Design the block that a falling slider lands on. It carries a foam ring and slides on an upright rod. Levels are measured down from the top of the foam, at the lowest setting.
- Rod 7.95 mm; the block is moved by hand and must not jam
- Foam ring 20.8 mm outside, 10 mm bore, 12 mm thick
- M4 clamping screw from the side, at 16 mm, into a dimple of the rod
- A rest pin on the rod has its top at 34 mm
- If the foam fails, the slider must be caught within 10 mm
- Blows of about 120 N, up to 37 a minute
- A guard wall stands 13.5 mm from the rod's axis, on the screw's side
- Opposite, a cam of 37 mm radius turns about an axis 42.5 mm from the rod's, at 46 mm
- Wet and acid; five settings over 40 mm upward; 60 a year

Everything here but the screw's hole is round about the rod, so I turn the block from PVC rod in two chuckings, then drill and tap that hole from the side. PVC stands the acid, and the M4 thread has 8 mm of wall to hold in.

A cup 21 mm across and 5 mm deep locates the foam ring, which then stands 7 mm proud. If the foam fails, the slider lands on the cup's rim after those 7 mm, inside the 10 allowed.

A short collar would cock when it is lifted by its screw. The bore is therefore 22 mm long below the cup. A full cylinder of that length would hit the cam, so the lower 13 mm taper from 24 to 11 mm and stay clear of its sweep. The 24 mm body leaves 1.5 mm to the guard. The tail's end sits on the rest pin, which brings the screw level with its lowest dimple.

CAD program (OpenSCAD, mm):

```openscad
/*
Stop block. Origin on the rod's axis, at the end of the tail. If the pad fails, the cup's rim catches the slider.

z points up, and the top of the foam is at z = 34. The sizes named _Z are heights above the bench instead; there the top of the foam is at 144, at the lowest setting.
*/

$fn = 96;
eps = 0.01;

LEAD = 0.5;  // lead-in of the bore and the cup
SEAT_D = 8;
STROKE = 50;
SLIDER_Z = 194;
CUP_D = 21;  // the pad is bonded into this cup of the stop block
CUP_DEEP = 5;
PAD_T = 12;
PAD_Z = SLIDER_Z - STROKE - PAD_T;
STOP_D = 24;
STOP_H = 9;
STOP_SCREW_Z = 128;
STOP_TAIL_D = 11;  // the tapered tail clears the cam, and lengthens the bore against cocking
STOP_TAIL = 13;
STOP_Z = PAD_Z - STOP_H - STOP_TAIL;

// A hole sunk along -z from the origin, with a lead-in.
module hole(d, depth, lead = 0) {
    translate([0, 0, -depth])
        cylinder(d = d, h = depth + eps);
    if (lead > 0)
        translate([0, 0, -lead])
            cylinder(r1 = d / 2, r2 = d / 2 + lead + eps, h = lead + eps);
}

rim = STOP_TAIL + STOP_H + CUP_DEEP;

module stop() {
    difference() {
        rotate_extrude()
            polygon([
                [0, 0],
                [STOP_TAIL_D / 2, 0],
                [STOP_D / 2, STOP_TAIL],
                [STOP_D / 2, rim],
                [0, rim]
            ]);
        translate([0, 0, rim])
            hole(CUP_D, CUP_DEEP, LEAD);
        rotate([180, 0, 0])
            hole(SEAT_D, rim, LEAD);
        translate([0, -STOP_D / 2, STOP_SCREW_Z - STOP_Z])
            rotate([90, 0, 0])
                hole(4, STOP_D / 2);
    }
}

stop();
```
